A toy quadcopter flies upright and upside down, and its battery must not rattle in either position. The cell is a flat pouch, 8 mm thick at most and 10 g, lying on the battery door. Above it the bay's roof has a pocket of 14.6 x 10.6 mm with 2 mm corners. From the pocket's ceiling to the top of an 8 mm cell there is 1.4 mm with the door pushed home. The door's latch has 0.2 mm of play, which lets the middle of the cell sink by 0.1 mm. Cells from different batches may be up to 0.5 mm thinner.

Design what fills that gap. It must stay in the roof when the owner changes the cell, and must not dent the pouch. We need 50,000 a year.

A soft pouch wants a broad, soft contact, so this is a self-adhesive foam pad, die cut from 2.5 mm sheet. It measures 14 x 10 mm with 2 mm corners, which leaves 0.3 mm round it in the pocket.

An 8 mm cell squeezes the pad to 1.4 mm, by 1.1 mm at most, or 44%, which soft foam bears. A cell 0.5 mm thinner leaves 1.9 mm, and 2 mm once the door has sunk in its latch. A 2 mm pad would only just fill that without pressing, and the thinnest cells could rattle. At 2.5 mm the thinnest cell still presses the pad by 0.5 mm. Upside down the cell weighs 0.1 N on 137 mm², less than 1 kPa, so a soft grade is enough. The adhesive face goes to the roof.

The part in FreeCAD (millimetres):

```python
"""Cell pad."""

import FreeCAD as App
import Part
from FreeCAD import Vector

CELL_PAD_L = 14
CELL_PAD_W = 10
CELL_PAD_T = 2.5  # the gap over the thinnest cell is 2 mm with the door sunk
CELL_PAD_R = 2

pad = Part.makeBox(CELL_PAD_L, CELL_PAD_W, CELL_PAD_T,
                   Vector(-CELL_PAD_L / 2, -CELL_PAD_W / 2, 0))
upright = [e for e in pad.Edges if e.BoundBox.ZLength > CELL_PAD_T / 2]
pad = pad.makeFillet(CELL_PAD_R, upright)

result = pad
Part.show(result)
```
